The gripper on our robot arm needs fingers for parts up to 20 mm wide. Both are the same, so design one.

Heights count from the gripper body's top. Each jaw is 12 mm wide and ends at 17 mm. Its outer face has two M3 threads, at 5.5 and 12.5 mm, and that is where the finger is fixed. The face stands 18 mm from the gripper's middle with the jaws open and 7 mm with them closed. The gripping surface is rubber: each finger gets two self-adhesive pads, 12 × 6 × 1.5 mm. When the jaws are closed, the pads of the two fingers should practically touch, so that thin parts are held too. Parts must not twist in the grip.

Design for 240 N on one finger. The tool is weighed against a 3 kg payload, so keep it light. Coolant mist is usual. We need 2,000 a year.

With the jaws closed, the pad's face must come 7 mm inward from the jaw's outer face. The pad gives 1.5 mm, so the tip steps in by 5.4 mm and leaves 0.1 mm a side. Open, the pads stand 22.2 mm apart.

The shank is 12 mm wide like the jaw and 8 mm thick, with two 3.4 mm holes. The thick tip starts 21 mm above the gripper, 4 mm clear of the jaw's end. There the finger widens to 32 mm, so the two pads sit 24 mm apart and resist twisting.

Grip force pulls the finger off the jaw and bends it at the upper screw hole, most with the part at the pads' far end: 240 × 21.5 / (8.6 × 8² / 6) = 56 MPa. 6061-T6 yields at about 275 MPa and keeps the finger light.

The load returns with every grip, and that sets the thickness. The stress swings by ±28 MPa about its mean, and the hole's edge about doubles that to ±56, while smooth 6061-T6 endures some ±95 MPa. A finger 4 mm thick would stand one grip, at 240 × 21.5 / (8.6 × 4² / 6) = 225 MPa, but that is a swing of ±112, or about ±225 at the hole's edge, and it would crack there in service. The other 4 mm lie on the outer side. They add about 8 g a finger, and take M3 × 12 screws, which reach 4 mm into the jaw.

It is milled from a block in two set-ups, as the step is on one side only, then tumbled and anodised.

The model, in CadQuery:

```python
"""Finger. Its shank lies on the jaw's outer face, at z = 0, and the tip steps inward, to -z. x counts from the shank's foot, 1 mm above the gripper's top."""

import cadquery as cq

FINGER = (34, 12, 8)  # long, wide, and thick enough to last at the upper screw hole
FINGER_HOLES = (4.5, 11.5)
FINGER_TIP = (14, 32, 5.4)

CLEAR = {3: 3.4, 4: 4.5, 5: 5.5, 6: 6.6, 8: 9}
TIP_START = FINGER[0] - FINGER_TIP[0]
NECK = TIP_START - 7
FINGER_SIDE = [(FINGER[0], FINGER_TIP[1] / 2), (TIP_START, FINGER_TIP[1] / 2), (NECK, FINGER[1] / 2), (0, FINGER[1] / 2)]
FINGER_OUTLINE = FINGER_SIDE + [(u, -v) for u, v in FINGER_SIDE[::-1]]

# the whole outline, from the tip's inner face to the outer face
finger = (
    cq.Workplane("XY", origin=(0, 0, -FINGER_TIP[2]))
    .polyline(FINGER_OUTLINE)
    .close()
    .extrude(FINGER_TIP[2] + FINGER[2])
)
finger = finger.edges("|Z").filter(lambda e: abs(e.Center().x - NECK) > 0.01).fillet(1.5)
finger = finger.edges("|Z").filter(lambda e: abs(e.Center().x - NECK) < 0.01).fillet(6)

# only the tip reaches below z = 0
under_shank = cq.Workplane("XY", origin=(-1, 0, -FINGER_TIP[2] - 1)).box(
    TIP_START + 1, FINGER_TIP[1] + 2, FINGER_TIP[2] + 1, centered=(False, True, False)
)
finger = finger.cut(under_shank)

# screws
finger = (
    finger.faces(">Z")
    .workplane(origin=(0, 0, 0))
    .pushPoints([(u, 0) for u in FINGER_HOLES])
    .hole(CLEAR[3])
)

result = finger
```
